Between the first and last stages of a small toy gearbox a double gear turns loose on a fixed 2 mm steel shaft, reducing 3.6 to 1 on each side. Distances run outward along the shaft from the box's middle: ribs stop the gear at 0.55 and 12.15 mm; a nylon pinion of ten teeth drives it over 4.45 to 8.85; and it drives a nylon wheel of 36 teeth that lies at 9.0 to 11.8. Both meshes are module 0.5 at 20 degrees and 11.5 mm between centres, and the driving gear also has an 18.8 mm disc with teeth that reach to 5.55. Expect 605 rpm and up to 28 mN m at stall, before losses, with grease; 60,000 a year.

Both neighbours are nylon, so this gear is moulded in acetal, which pairs well with it.

At module 0.5 and 11.5 mm the two gears of each mesh share 46 teeth: 36 here against the driving pinion, and ten here against the driven wheel. A ten-tooth pinion would be badly undercut, so its teeth are shifted outward by 0.3 module and the wheel's inward by as much. The centre distance stays the same.

The wheel lies at 6.0 to 8.5 mm. That clears the disc's teeth by 0.45 mm on one side and the driven wheel by 0.5 mm on the other. The pinion runs on to 12.0 mm and covers its partner's whole width; at stall it carries 28 / 2.5 = 11 N.

A slim hub, 3.8 mm at its end, reaches inward to the thrust rib and passes the edge of the disc. End play is 0.15 mm at each side, and the 2.2 mm bore turns freely on the shaft.

CAD program (build123d, mm):

```python
"""Step gear."""

import math
from functools import cache
from build123d import *

P = 8
GAP = 0.1  # the pinion runs past the driven wheel by twice this
DRAFT = 0.5  # degrees, on the hub; the teeth have none
BOX_WIDE = 5 * P - 2 * GAP
MODULE, PRESSURE, SHIFT, BACKLASH = 0.5, 20, 0.3, 0.08
PINION_TEETH = 10
WHEEL_TEETH = 36
SHAFT = 2
RUN_PLAY = 0.2
END_PLAY = 0.15
GEAR_HUB = 3.8
SEAM_RIB = 1.1
THRUST_X = SEAM_RIB / 2 + END_PLAY  # where the gears' hubs end, beside the rib in the middle of the box
STEP_WHEEL, OUTPUT_WHEEL = (6.0, 8.5), (9.0, 11.8)


def polar(r, angle):
    return r * math.cos(math.radians(angle)), r * math.sin(math.radians(angle))


def turned(*points):
    """A solid of revolution about Z from (radius, height) corners."""
    with BuildPart() as solid:
        with BuildSketch(Plane.XZ):
            Polygon(*points, align=None)
        revolve(axis=Axis.Z)
    return solid.part


def peg(d, root, tip):
    """A round boss or core about Z that is d across at its tip, with draft."""
    return turned((0, root), (d / 2 + abs(tip - root) * math.tan(math.radians(DRAFT)), root), (d / 2, tip), (0, tip))


def involute(angle):
    return math.tan(angle) - angle


def half_tooth(teeth, shift, r):
    """Half the angle, in radians, that a tooth takes at the radius r."""
    pitch_r, pressure = MODULE * teeth / 2, math.radians(PRESSURE)
    thick = MODULE * (math.pi / 2 + 2 * shift * math.tan(pressure)) - BACKLASH / 2
    return thick / 2 / pitch_r + involute(pressure) - involute(math.acos(min(pitch_r * math.cos(pressure) / r, 1)))


def gear(teeth, z):
    """Involute teeth, the first on +X. Pinions are shifted outward and wheels inward."""
    shift = SHIFT if teeth == PINION_TEETH else -SHIFT
    pitch_r = MODULE * teeth / 2
    root, tip = pitch_r + MODULE * (shift - 1.25), pitch_r + MODULE * (shift + 0.9)
    start = max(pitch_r * math.cos(math.radians(PRESSURE)), root + 0.2)
    radii, corners = (root, start, (start + tip) / 2, tip), []
    with BuildSketch(Plane.XY.offset(z)) as outline:
        with BuildLine():
            for k in range(teeth):
                flanks = [[polar(r, 360 * k / teeth + side * math.degrees(half_tooth(teeth, shift, r))) for r in radii] for side in (-1, 1)]
                for flank in flanks:
                    Line(*flank[:2])
                    ThreePointArc(*flank[1:])
                Line(flanks[0][-1], flanks[1][-1])
                corners.append((flanks[0][0], flanks[1][0]))
            for this, following in zip(corners, corners[1:] + corners[:1]):
                Line(this[1], following[0])
        make_face()
    return outline.sketch


@cache
def make_step_gear():
    with BuildPart() as step:
        add(peg(GEAR_HUB, STEP_WHEEL[0], THRUST_X))
        extrude(gear(WHEEL_TEETH, STEP_WHEEL[0]), amount=STEP_WHEEL[1] - STEP_WHEEL[0])
        extrude(gear(PINION_TEETH, STEP_WHEEL[1]), amount=OUTPUT_WHEEL[1] + 2 * GAP - STEP_WHEEL[1])
        Cylinder((SHAFT + RUN_PLAY) / 2, BOX_WIDE, mode=Mode.SUBTRACT)
    return step.part


result = make_step_gear()
```
